Inside a variable vacuum capacitor, this plate carries the electrode that is lifted 14.3 mm to tune it. Sizes are in mm, heights from the plate's lower face.

- Electrode: round-edged copper strip 0.2 thick, hanging below with its upper edge at 0.3. It has 25 half circles, radii growing by 0.72 from 7, centred alternately 0.36 to either side of the axis.
- Alumina pin, 9.97 across and 7.97 over two flats parallel to the centres' line: centres and keys the plate during assembly only. In use it stays 0.5 or more below.
- Lead tube: 13.92 across, foot at 2.3, pulls up with 180 N.
- Inner bellows: 32 across, end at 4.3, air inside.
- Outer bellows: 35 inside, 50.12 outside, end at 2. It needs vacuum on both sides.
- A ceramic bore of 55 surrounds the plate; stay 1 clear.
- 130 A rms at 13.56 MHz; about 205 °C, estimated.
- Yearly need: 1,000.

The plate parts air from vacuum, takes current to the outer bellows and heat to the lead tube. Oxygen-free copper does all of this and can be vacuum brazed. It is turned, then milled and drilled.

Each neighbour has its own seat, so the stack centres itself: 14 mm for the tube, 32.08 for the inner bellows and 50.2 for the outer. The tube's socket is 2 mm deep. Less chamfers, 1.4 mm of lap remains: 180 / (π × 13.92 × 1.4) = 2.9 MPa in the braze.

Gas between the sealed bellows would be trapped. Four 1.5 mm holes just outside the 34 mm boss open that space to the main vacuum.

Underneath, a 60° vee groove 0.4 mm deep centres the strip's round edge. The pin's pocket is only 0.8 mm deep, which keeps 1.5 mm of copper under the tube's socket. The 52 mm rim has 0.3 mm radii, since sharp edges raise the field.

The model, in CadQuery:

```python
"""Moving plate."""

from math import radians, tan
import cadquery as cq

EDGE = 0.3  # broken edges
COATED_PLAY = 0.08
STRIP_T, GAP = 0.2, 0.52
VEE_H, VEE_ANGLE = 0.4, 60
SPIRAL_R, HALF_TURNS = 7, 25
SPIRAL_STEP = STRIP_T + GAP
SPIRAL_RADII = [SPIRAL_R + k * SPIRAL_STEP for k in range(HALF_TURNS)]
MOVING_D, MOVING_T, MOVING_BOSS_D, CUFF, CUFF_LEAD_IN, SOCKET_H = 52, 2, 34, 1.5, 0.8, 2
SEAT = CUFF + CUFF_LEAD_IN
MOVING_H = MOVING_T + SEAT + CUFF
VENT_D, VENT_CIRCLE, VENTS = 1.5, 35.6, 4
SEAL_BELLOWS = (22, 32)
CURRENT_BELLOWS = (35, 50)
SEAL_SEAT_D, CURRENT_SEAT_D = SEAL_BELLOWS[1] + COATED_PLAY, CURRENT_BELLOWS[1] + 0.2  # the copper cladding takes 0.12 of that
PIN_D = 10
PIN_FLATS = 8
POCKET_CORNER = 2
MOVING_POCKET = 0.8
TUBE_D = 14


def rims(piece, *circles):
    """The circular edges of a piece, each (diameter, z)."""
    return piece.newObject([
        e for e in piece.edges("%CIRCLE").vals() for d, z in circles
        if abs(e.radius() - d / 2) + abs(e.Center().z - z) < 0.001
    ])


def make_spiral(section):
    spiral = cq.Workplane()
    for k, radius in enumerate(SPIRAL_RADII):
        half_turn = (
            cq.Workplane("XZ", origin=(-SPIRAL_STEP / 2, 0, 0))
            .polyline([(radius + x, z) for x, z in section])
            .close()
            .revolve(180, (0, 0, 0), (0, 1, 0))
            .rotate((0, 0, 0), (0, 0, 1), 180 * k)
        )
        spiral = spiral.union(half_turn)
    return spiral


def make_electrode_seat(pocket):
    """What is cut into a plate, to either side of its face: the spiral's groove and the pin's pocket, whose corners vent it."""
    half = VEE_H * tan(radians(VEE_ANGLE / 2))
    groove = make_spiral([(0, -VEE_H), (half, 0), (0, VEE_H), (-half, 0)])
    return (
        cq.Workplane()
        .box(PIN_D, PIN_FLATS, 2 * pocket)
        .edges("|Z")
        .fillet(POCKET_CORNER)
        .union(groove)
    )


def make_moving_blank():
    disc = (
        cq.Workplane()
        .circle(MOVING_D / 2)
        .extrude(MOVING_T + CUFF)
        .edges("%CIRCLE")
        .fillet(EDGE)
        .faces(">Z")
        .workplane()
        .hole(CURRENT_SEAT_D, CUFF)
    )
    boss = (
        cq.Workplane(origin=(0, 0, MOVING_T))
        .circle(MOVING_BOSS_D / 2)
        .extrude(SEAT + CUFF)
        .faces(">Z")
        .workplane()
        .cboreHole(TUBE_D, SEAL_SEAT_D, CUFF, depth=CUFF + SOCKET_H)
    )
    boss = rims(boss, (SEAL_SEAT_D, MOVING_H), (TUBE_D, MOVING_T + SEAT)).chamfer(EDGE)
    return disc.union(boss)


seat = make_electrode_seat(MOVING_POCKET)
result = (
    make_moving_blank()
    .faces("<Z")
    .workplane(origin=(0, 0, 0))
    .polarArray(VENT_CIRCLE / 2, 0, 360, VENTS)
    .hole(VENT_D)  # vacuum on both sides of the current bellows
    .cut(seat.rotate((0, 0, 0), (0, 0, 1), 180))
)
```
